Finished blocks get a round spot from a hammer blow. You are designing the piece that strikes the aluminium.

It screws into a small steel anvil, 12 mm across, with an M8 thread 16 mm deep. With the marking head down, the anvil's lower face is 20 mm above the block. The anvil is free to rise a few millimetres, and must do so before the blow, so that the piece surely rests on the block. A 71 g hammer then strikes the anvil at 7.5 m/s.

The flat field for the mark is 10 mm across, with a flush insert close beside it that must not be struck. Room round the piece is 20 mm in diameter. It strikes at most once every 8 s, all day, and must be easy to change. 10 a year for new machines.

The blow is ½ x 0.071 x 7.5² = 2 J, repeated thousands of times a day. O1 tool steel can be turned soft and then hardened where it wears. Only the face is hardened and ground, so the thread stays tough.

From shoulder to face the stamp measures 22 mm. With 20 mm available, it lands early and lifts the anvil by 2 mm, which is the contact the brief asks for.

The face is 8 mm across and leaves 1 mm all round in the field. Above it a 10 mm cone widens to a 16 mm body. The body's shoulder covers the whole end of the anvil, so that the blow goes through that seat and not through the thread. A thread can't be cut right up to a shoulder, and its run-out would jam in the anvil before the shoulder seats. So a groove 6 mm in diameter and 3 mm wide is turned into the stud at the shoulder, which leaves 11 mm of thread. The M8 stud is 14 mm long and stops short of the hole's end. Changing the stamp means unscrewing one piece, with the marking head raised to make room for spanners. A plain round body would have to be gripped with pliers, which misses the easy change asked for, so two flats 13 mm across and 8 mm high are milled on it just above the cone. The last 4 mm below the shoulder stay round and keep the seat whole. The anvil is round too and would turn with the stamp. Its designer is asked for two flats 11 mm across on the 5 mm that stand out below the holder, where a thin spanner can hold it; they leave 1.5 mm of wall round the M8 thread.

The part in FreeCAD (millimetres):

```python
"""Stamp."""

import FreeCAD as App
import Part
from FreeCAD import Vector

STAMP_L = 22
GROOVE_D, GROOVE_W = 6, 3  # the thread runs out here, so that the shoulder seats on the anvil
FLATS, FLATS_H = 13, 8  # for a spanner


def turned(profile):
    """Revolves (diameter, z) points about Z."""
    points = [Vector(d / 2, 0, z) for d, z in profile]
    face = Part.Face(Part.makePolygon(points + points[:1]))
    return face.revolve(Vector(0, 0, 0), Vector(0, 0, 1), 360)


STAMP_PROFILE = [(0, -STAMP_L), (8, -STAMP_L), (16, 10 - STAMP_L), (16, 0), (GROOVE_D, 0), (GROOVE_D, GROOVE_W), (8, GROOVE_W), (8, 13), (6, 14), (0, 14)]

part = turned(STAMP_PROFILE)
for side in (-1, 1):
    x = side * (FLATS + 4) / 2
    part = part.cut(Part.makeBox(4, 16, FLATS_H, Vector(x - 2, -8, 10 - STAMP_L)))

result = part
Part.show(result)
```
